This plate joins a 72 mm square milling spindle to a steel post, 60 mm square, on the end of a robot arm. The spindle lies flat on it and has four M6 threads, 12 mm deep, on a 46 x 120 mm rectangle centred over the post, with the long side along the spindle. The post is welded to the plate's other face, and the screws go in from that side. It leans 13 degrees from square to the plate, toward the row of screws farther from the cutter, and so covers 61.6 mm of the plate's length. The cutter's tip lies 220 mm from the rectangle's centre along the spindle and can be pushed by 425 N. On the same side, from 76 mm off that centre, a collar on the spindle's nose stands 6 mm proud of the face that lies on the plate. Each robot has one, so 400 a year.

A flat plate does the job, so it is laser-cut from S235, which matches the post for welding. The four 6.6 mm holes are drilled afterwards.

The plate is 80 x 150 mm. That leaves 10 mm beside the post for the weld, and 15 mm or more from each hole's centre to the edge. The plate's end stops 1 mm short of the nose's collar, so it can't be longer there. The two rows of screws lie about 30 mm outside the post, so a key reaches them straight.

A push of 425 N square to the plate loads the nearer row with 425 x 280 / 120 = 992 N. Over 29 mm to the post that bends the plate by 29 N m. At 10 mm thick this gives 22 MPa and bends the overhang by only 0.006 mm at the screws, so it is strong and stiff enough, and an M6 x 20 screw still gets 10 mm of thread in the spindle.

The corners are rounded to 6 mm.

The model, in build123d:

```python
"""Spindle saddle."""

import math
from typing import NamedTuple
from build123d import *

class Seat(NamedTuple):
    """A round machined face or bore that stands on its floor. No metal is cut inside `clear`; a `fit` is H7, with a lead-in."""
    floor: Plane
    d: float
    depth: float
    clear: float = 0
    fit: bool = False


class Flat(NamedTuple):
    """A pad that is faced down to its floor, or a pocket with round corners."""
    floor: Plane
    w: float
    h: float
    depth: float
    corner: float = 0


class Notch(NamedTuple):
    """A right-angled V across a face, along its x."""
    face: Plane
    length: float


class Holes(NamedTuple):
    """Holes that go in at a face: drilled, "tap"ped, "ream"ed or "spot"-faced. `sink` is a counterbore's diameter and depth, `fine` a fine thread's pitch."""
    face: Plane
    spots: list
    d: float
    depth: float
    kind: str = "drill"
    sink: tuple = ()
    fine: float = 0

    @property
    def pitch(self):
        return self.fine or PITCH[self.d]


def corners(w, h):
    return sorted({(i * w / 2, j * h / 2) for i in (-1, 1) for j in (-1, 1)})


def facing(way, x=0.0, y=0.0, z=0.0, turn=0.0):
    """The plane through a point that looks along "+X", "-Y" and so on."""
    normal = Vector(*(float(way[0] + "1") * (way[1] == axis) for axis in "XYZ"))
    return Plane(Plane((x, y, z), (0, 1, 0) if way[1] == "X" else (1, 0, 0), normal).location * Rot(Z=turn))


DRAFT = 1.5
LEAD_IN = 0.5
PITCH = {3: 0.5, 4: 0.7, 5: 0.8, 6: 1, 8: 1.25, 10: 1.5, 12: 1.75, 16: 2}
CLEAR = {3: 3.4, 4: 4.5, 5: 5.5, 6: 6.6, 8: 9, 10: 11, 12: 13.5, 16: 17.5}
NOTCH_DEPTH = 2
SADDLE, SADDLE_SPOTS = (80, 150, 10), corners(46, 120)
SADDLE_HOLES = Holes(facing("+Z", z=SADDLE[2]), SADDLE_SPOTS, CLEAR[6], SADDLE[2])


def spun(points, at=Plane.XY):
    """A solid of revolution about a plane's z, from (radius, z) points."""
    return Solid.revolve(Face(Wire.make_polygon([at.from_local_coords((r, 0, z)) for r, z in points])), 360, Axis(at.origin, at.z_dir))


def rod(rows, at=Plane.XY):
    """A full solid of revolution through (radius, z) rows."""
    return spun([(0, rows[0][1])] * (rows[0][0] > 0) + list(rows) + [(0, rows[-1][1])] * (rows[-1][0] > 0), at)


def frame(w, h, r):
    with BuildSketch() as sketch:
        RectangleRounded(w, h, r)
    return sketch.wire()


def pad(top, w, h, height, r=12, draft=DRAFT):
    """A rounded block that widens from its top face down."""
    grow = height * math.tan(math.radians(draft))
    if not draft:
        return Solid.extrude(Face(frame(w, h, r)), (0, 0, -height)).moved(top.location)
    return Solid.extrude_taper(Face(frame(w + 2 * grow, h + 2 * grow, r + grow)), (0, 0, height), draft).moved(top.offset(-height).location)


def hole_rows(holes):
    """The (radius, z) rows of one hole; a tapped one is drilled three pitches deeper than its thread."""
    r, depth = holes.d / 2, holes.depth
    rows = [(r, -depth), (r, 0)]
    if holes.kind == "tap":
        rows = [(r - holes.pitch / 2, -depth - 3 * holes.pitch), (r - holes.pitch / 2, -depth)] + rows
    if holes.kind == "ream":
        rows = [(r - 0.1, -depth - 1), (r - 0.1, -depth)] + rows
    if holes.sink:
        rows = rows[:-1] + [(r, -holes.sink[1]), (holes.sink[0] / 2, -holes.sink[1]), (holes.sink[0] / 2, 0)]
    return rows


def machine(*features):
    """Cuts seats, flats, notches and holes from the part that is being built."""
    cuts = []
    for f in features:
        if isinstance(f, Seat):
            mouth = [(f.d / 2, f.depth - LEAD_IN), (f.d / 2 + LEAD_IN, f.depth)] if f.fit else [(f.d / 2, f.depth)]
            cuts.append(rod([(f.d / 2, 0), *mouth], f.floor))
        elif isinstance(f, Notch):
            vee = Face(Wire.make_polygon([(-f.length / 2, y, abs(y) - NOTCH_DEPTH) for y in (-NOTCH_DEPTH - 1, 0, NOTCH_DEPTH + 1)]))
            cuts.append(f.face * Solid.extrude(vee, (f.length, 0, 0)))
        elif isinstance(f, Flat) and f.corner:
            cuts.append(pad(f.floor.offset(f.depth), f.w, f.h, f.depth, f.corner, 0))
        elif isinstance(f, Flat):
            cuts.append(Solid.make_box(f.w, f.h, f.depth, Plane(f.floor.location * Pos(-f.w / 2, -f.h / 2))))
        else:
            cuts += [rod(hole_rows(f), Plane(f.face.location * Pos(*spot))) for spot in f.spots]
    add(cuts, mode=Mode.SUBTRACT)


with BuildPart() as saddle:
    with BuildSketch():
        RectangleRounded(*SADDLE[:2], 6)
    extrude(amount=SADDLE[2])
    machine(SADDLE_HOLES)

result = saddle.part
```
